A beaker rack is made of a floor plate 5 mm thick and a perforated top plate 4 mm thick, and posts hold the top plate's underside 42 mm above the floor. Both plates have holes for countersunk M4 × 16 screws on each post's axis, and the nearest beaker opening comes within 11.4 mm of that axis. The beakers stand on the floor, so a post carries only the top plate and, at worst, a hand leaning on it with 100 N. Dilute acid, alkali and rinse water run over the rack. With six to a rack, the yearly need is 2400.

The load is small: 100 N on a post of 17 mm, less its thread, is 0.5 MPa. What sets the diameter is the thread and the room. At 17 there are 6.5 mm of wall round an M4 thread, and 2.9 mm remain to the nearest beaker opening.

PVC stands the acids and alkalis, and a post of the plates' own kind of plastic needs no coating. Each is turned from rod and faced to 42, since the six lengths decide whether the top plate lies flat.

Both ends are tapped M4, 14 deep. The screws reach in 11 through the floor and 12 through the top, so neither bottoms. The ends have a 0.3 chamfer to take off the burr. Both ends are alike, so a post cannot go in upside down.

The part in FreeCAD (millimetres):

```python
"""Rack post."""

import FreeCAD as App
import Part
from FreeCAD import Vector

UP = Vector(0, 0, 1)
DOWN = Vector(0, 0, -1)
PITCH = {2: 0.4, 2.5: 0.45, 3: 0.5, 4: 0.7, 5: 0.8, 6: 1}  # ISO 261 coarse threads


def tapped(m, at, way, depth):
    """A blind tapped hole, with its core drilled two pitches deeper than the thread."""
    start = at - way * 0.5
    thread = Part.makeCylinder(m / 2, depth + 0.5, start, way)
    core = Part.makeCylinder((m - PITCH[m]) / 2, depth + 0.5 + 2 * PITCH[m], start, way)
    return thread.fuse(core)


def sleeve(outer, inner, length, edge=0.3):
    """Half section of a plain ring with broken outer edges."""
    r = outer / 2
    return [(inner / 2, 0), (r - edge, 0), (r, edge), (r, length - edge), (r - edge, length), (inner / 2, length)]


POST_L = 42
POST_D = 17
POST_TAPS = [tapped(4, Vector(0, 0, 0), UP, 14), tapped(4, Vector(0, 0, POST_L), DOWN, 14)]
POST_PROFILE = [Vector(x, 0, z) for x, z in sleeve(POST_D, 0, POST_L)]

section = Part.Face(Part.makePolygon(POST_PROFILE + POST_PROFILE[:1]))
post = section.revolve(Vector(0, 0, 0), UP, 360)
for tap in POST_TAPS:
    post = post.cut(tap)

result = post
Part.show(result)
```
